The downstream half of a gas flow controller's body holds the control valve and the outlet port. Measure x from the joint face, height from the foot and y from the middle plane.

- Joint: gas enters on the axis, 9 mm up. An 11 × 1.5 mm O-ring seals the face. The neighbour has M3 threads at y ±10.8, height 16.2, and 3 mm dowels standing out 3 mm at y ±10.8, height 5.
- Far end: G1/4 female on the same axis.
- Valve, upright at x 12.5: a press-in seat with a 4 × 3 mm shank, its flange at height 14; a 13.9 mm spring rim at height 18; an M20 × 1 stem with a 15 × 2 mm O-ring.
- Top at height 26: M2 screws at x 27.5, y ±4.5. A cover reaches x 34.3.
- Foot: M4 at x 29, y +9.
- 10 bar dry gas, 0 to 50 °C.
- 2,000 a year.

Everything here is a hole with a fixed place, so the block is milled from 6061-T6 bar and anodised, with every passage straight.

The valve bores are nested and cut from above: 20, 19, 14 and 12 mm, then 4 mm for the seat. One setting therefore gives both the spring ledge and the seat floor, and their 4 mm spacing is held to 0.02 mm because it sets the spring's preload.

Gas enters by a 3 mm hole and turns up under the seat. It leaves by a 2.8 mm hole, 4.5 mm off the valve axis, that breaks into the floor of the port. A 1.1 mm wall parts that hole from the seat bore.

The joint groove is 1.15 mm deep and squeezes the 1.5 mm cord by 23%. At 10 bar its 14 mm outside gives 154 N; levered about the top edge, 154 × 17 / 9.8 / 2 = 134 N per tie screw. The screws run the full length from counterbores beside the port. Their holes pass 0.9 mm from the stem bore.

The part in build123d (millimetres):

```python
"""Outlet block."""

from build123d import *

LENGTH, WIDTH, BODY_H = 80, 29, 26
INLET_L = 45.5
OUTLET_L = LENGTH - INLET_L
BODY_R, EDGE = 0.6, 0.3  # upright corners, broken edges
AXIS_Z = 9  # fittings up to 18 over the corners clear the foot; larger ones need a spacer under it
PORT_D = 13.157
PORT_CORE = 11.8
PORT_THREAD, PORT_DEPTH, PORT_MOUTH = 14.7, 16.8, 13.5  # 12 of full thread and two pitches of the tap's lead
M2 = [(2, 5.5), (1.6, 6.8)]
M4 = [(4, 6), (3.3, 7.1)]
FOOT_ALONG, FOOT_ACROSS = 69, 18
INLET_FOOT = ((LENGTH - FOOT_ALONG) / 2, FOOT_ACROSS / 2)
OUTLET_FOOT = (OUTLET_L - INLET_FOOT[0], -FOOT_ACROSS / 2)
TIE_Y = 10.8
TIE_Z = 16.2
TIE_CLEAR = 3.4
TIE_SINK = (5.8, 5.5)
DOWEL_Z = 5
DOWEL_SLIP = (3.1, 4)
TIES = [(y, TIE_Z - AXIS_Z) for y in (-TIE_Y, TIE_Y)]
DOWELS = [(y, DOWEL_Z - AXIS_Z) for y in (-TIE_Y, TIE_Y)]
JOINT_GLAND = (14, 9.8, 1.15)
LEAD = 0.3
PASSAGE_D = 3
VALVE_X = 58
STEM_D = 20
STEM_CORE = 19
STEM_TAPPED = 6
GLAND_Z = 18.5
SPRING_Z = 18
SPRING_SEAT = 14
CHAMBER_D, CHAMBER_Z = 12, 14
SEAT_D = 4
SEAT_L = 3
CAVITY_X, DROP_X = VALVE_X - INLET_L, 4.5
RISER, SEAT_HOLE = (SEAT_D - 0.2, BODY_H - AXIS_Z + 2), (SEAT_D, BODY_H - CHAMBER_Z + SEAT_L + 0.4)
DROP = (2.8, BODY_H - CHAMBER_Z + 3)  # opens the chamber into the floor of the outlet port
BRACKET_X = 33
BRACKET_SCREWS = [(0, -4.5), (0, 4.5)]
DOWN = (Align.CENTER, Align.CENTER, Align.MAX)


def end_face(x, way):
    """An end of a block, about the gas axis."""
    return Plane((x, 0, AXIS_Z), (0, way, 0), (way, 0, 0))


def top_face(x):
    return Plane((x, 0, BODY_H))


FOOT_FACE = Plane((0, 0, 0), (1, 0, 0), (0, 0, -1))


def holes(face, places, *steps, mouth=0):
    """Stepped holes into a face of the part being built; each step is (diameter, depth)."""
    with Locations(face), Locations(*places):
        for d, depth in steps:
            Cylinder(d / 2, depth, align=DOWN, mode=Mode.SUBTRACT)
        if mouth:
            Cone(0, mouth / 2, mouth / 2, align=DOWN, mode=Mode.SUBTRACT)


def groove(face, outside, inside, depth):
    with BuildSketch(face) as ring:
        Circle(outside / 2)
        Circle(inside / 2, mode=Mode.SUBTRACT)
    extrude(ring.sketch, -depth, mode=Mode.SUBTRACT)


def block(length, port_x, way):
    """What both blocks share: broken edges but for the joint, the port, and threads for a bracket."""
    with BuildPart() as p:
        Box(length, WIDTH, BODY_H, align=(Align.MIN, Align.CENTER, Align.MIN))
        fillet(p.edges().filter_by(Axis.Z).filter_by_position(Axis.X, port_x - 1, port_x + 1), BODY_R)
        chamfer([e for e in p.edges().filter_by(Plane.XY) if abs(e.center().X - port_x) < length - 1], EDGE)
        holes(end_face(port_x, way), [(0, 0)], (PORT_D, PORT_THREAD), (PORT_CORE, PORT_DEPTH), mouth=PORT_MOUTH)
        holes(top_face(port_x - way * (LENGTH / 2 - BRACKET_X)), BRACKET_SCREWS, *M2)
    return p.part


with BuildPart() as p:
    add(block(OUTLET_L, OUTLET_L, 1))
    joint, port, top = end_face(0, -1), end_face(OUTLET_L, 1), top_face(CAVITY_X)
    holes(top, [(0, 0)], (STEM_D, STEM_TAPPED), (STEM_CORE, BODY_H - GLAND_Z), (SPRING_SEAT, BODY_H - SPRING_Z), (CHAMBER_D, BODY_H - CHAMBER_Z))
    holes(top, [(0, 0)], SEAT_HOLE, RISER)
    with Locations(top):
        Cone(STEM_D / 2, STEM_D / 2 + LEAD, LEAD, align=DOWN, mode=Mode.SUBTRACT)
    holes(top, [(DROP_X, 0)], DROP)
    holes(joint, [(0, 0)], (PASSAGE_D, CAVITY_X))
    holes(joint, DOWELS, DOWEL_SLIP)
    groove(joint, *JOINT_GLAND)
    holes(port, TIES, (TIE_CLEAR, OUTLET_L), TIE_SINK)
    holes(FOOT_FACE, [OUTLET_FOOT], *M4)

result = p.part
```
